This part carries a robot's linear axis beneath a cast roof whose surface is rough and not level. Datum: its centre, y along the travel.

- Roof recess: 330 × 1,170 mm, 20 mm deep. M8 threads at x ±147, y 0, ±270 and ±540. The part must be levelled there, and grout is then poured in above it. A foam strip 12 mm high and 7 mm thick, stuck round the part's edge beforehand, keeps the grout in.
- Two rails, 20 mm wide and 1,110 mm long, at x ±78; M5 screws every 60 mm from y −540 to 540.
- Rack: back face at x = −42, seven M6 screws at x = −35, y −455 to 295 in steps of 125. Behind each, a 12 mm eccentric on an M5 screw at x = −48, 1 mm further along y, sets the mesh.
- End stops: M8 at x −20 and 30, y ±565. Switch cam: M5 at x −137, y −475 and −505.
- Rails and rack must run parallel.
- Thrust 2,700 N, tilting moment 398 N m.
- 30 a year.

The roof gives no true face, so the part brings its own. It is a 6061-T6 plate of 320 × 1,160 × 27 mm, milled underneath in one set-up. Two ribs 3 mm high are left standing. Their edges at x = ±68 align the rails, and the left rib also carries the eccentrics that push the rack. Cut together, these edges stay parallel without adjustment.

Eight M8 jack screws, at x ±147 between the roof screws, level the plate before ten M8 screws hold it.

The threads for rails, rack and stops are blind, 14 mm deep. The deepest drilling, for M8, ends at 17.75 mm and leaves 9 mm of metal, so grout can't run down into it. With 5 mm of grout nominally above, the plate fits the recess with a gap of 5 mm all round. The gap presses the foam strip from 7 mm to 5, so the grout can't run out past the edges.

The part in CadQuery (millimetres):

```python
"""Axis plate. Z = 0 is its milled underside."""

import cadquery as cq

PITCH = {2.5: 0.45, 3: 0.5, 4: 0.7, 5: 0.8, 6: 1, 8: 1.25, 10: 1.5, 12: 1.75}  # ISO 261
TAP_DRILL = {2.5: 2.05, 3: 2.5, 4: 3.3, 5: 4.2, 6: 5, 8: 6.8, 10: 8.5, 12: 10.2}
CLEAR = {2.5: 2.9, 3: 3.4, 4: 4.5, 5: 5.5, 6: 6.6, 8: 9, 10: 11, 12: 13.5}  # ISO 273
STROKE = 330
AXIS_PLATE = dict(wide=320, long=1160, thick=27, rib=3, thread=14, screws=[(x, y) for x in (-147, 147) for y in (-540, -270, 0, 270, 540)],
                  jacks=[(x, y) for x in (-147, 147) for y in (-405, -135, 135, 405)])
GUIDE = dict(x=78, wide=20, pitch=60)  # size 20 profile rail
RACK = dict(module=2, teeth=24, back=20, y=-80, pitch=125)  # ground
ECCENTRIC = dict(d=12, throw=1, room=2)  # one behind each of the rack's screws sets it into mesh, and takes up wear
SLIDE_PLATE = dict(long=440)


def tapped(size, depth, spots, z=0):
    """A thread, plain at its major diameter; a blind one is drilled three pitches deeper."""
    thread = cq.Workplane("XY", origin=(0, 0, z)).pushPoints(spots).circle(size / 2).extrude(depth)
    pilot = (
        cq.Workplane("XY", origin=(0, 0, z + depth))
        .pushPoints(spots)
        .circle(TAP_DRILL[size] / 2)
        .extrude(3 * PITCH[size])
    )
    return thread.union(pilot)


GUIDE_SCREWS = [GUIDE["pitch"] * k for k in range(-9, 10)]
PINION_R = RACK["module"] * RACK["teeth"] / 2
RACK_SCREWS = [(-PINION_R - 11, RACK["y"] + RACK["pitch"] * k) for k in range(-3, 4)]
RACK_BACK = RACK["module"] - PINION_R - RACK["back"]
ECCENTRIC_SCREWS = [(RACK_BACK - ECCENTRIC["d"] / 2, y + ECCENTRIC["throw"]) for _, y in RACK_SCREWS]
STOP = dict(x=5, y=STROKE + SLIDE_PLATE["long"] / 2 + 15, screws=25)
SWITCH_CAM = dict(at=(-137, -490), screws=15)  # 1 mm from the reference switch
CAM_SCREWS = [(SWITCH_CAM["at"][0], SWITCH_CAM["at"][1] - way * SWITCH_CAM["screws"]) for way in (1, -1)]
AXIS_RIBS = [(GUIDE["wide"] / 2 - GUIDE["x"], RACK_BACK - ECCENTRIC["room"]),
             (GUIDE["x"] - GUIDE["wide"] / 2 - 12, GUIDE["x"] - GUIDE["wide"] / 2)]

t, half = AXIS_PLATE["thick"], AXIS_PLATE["long"] / 2
plate = cq.Workplane("XY").box(AXIS_PLATE["wide"], AXIS_PLATE["long"], t, centered=(True, True, False))
for x0, x1 in AXIS_RIBS:
    rib = cq.Workplane("XY", origin=(x0, -half, -AXIS_PLATE["rib"])).box(
        x1 - x0, AXIS_PLATE["long"], AXIS_PLATE["rib"], centered=False
    )
    plate = plate.union(rib)

plate = (
    plate.faces(">Z")
    .workplane(origin=(0, 0, t))
    .pushPoints(AXIS_PLATE["screws"])
    .hole(CLEAR[8])
    .pushPoints(AXIS_PLATE["jacks"])
    .hole(8)
)

for size, spots in (
    (5, [(way * GUIDE["x"], y) for way in (1, -1) for y in GUIDE_SCREWS] + CAM_SCREWS),
    (6, RACK_SCREWS),
    (8, [(STOP["x"] + i * STOP["screws"], j * STOP["y"]) for i in (1, -1) for j in (1, -1)]),
):
    plate = plate.cut(tapped(size, AXIS_PLATE["thread"], spots))
plate = plate.cut(tapped(5, AXIS_PLATE["thread"], ECCENTRIC_SCREWS, z=-AXIS_PLATE["rib"]))

result = plate
```
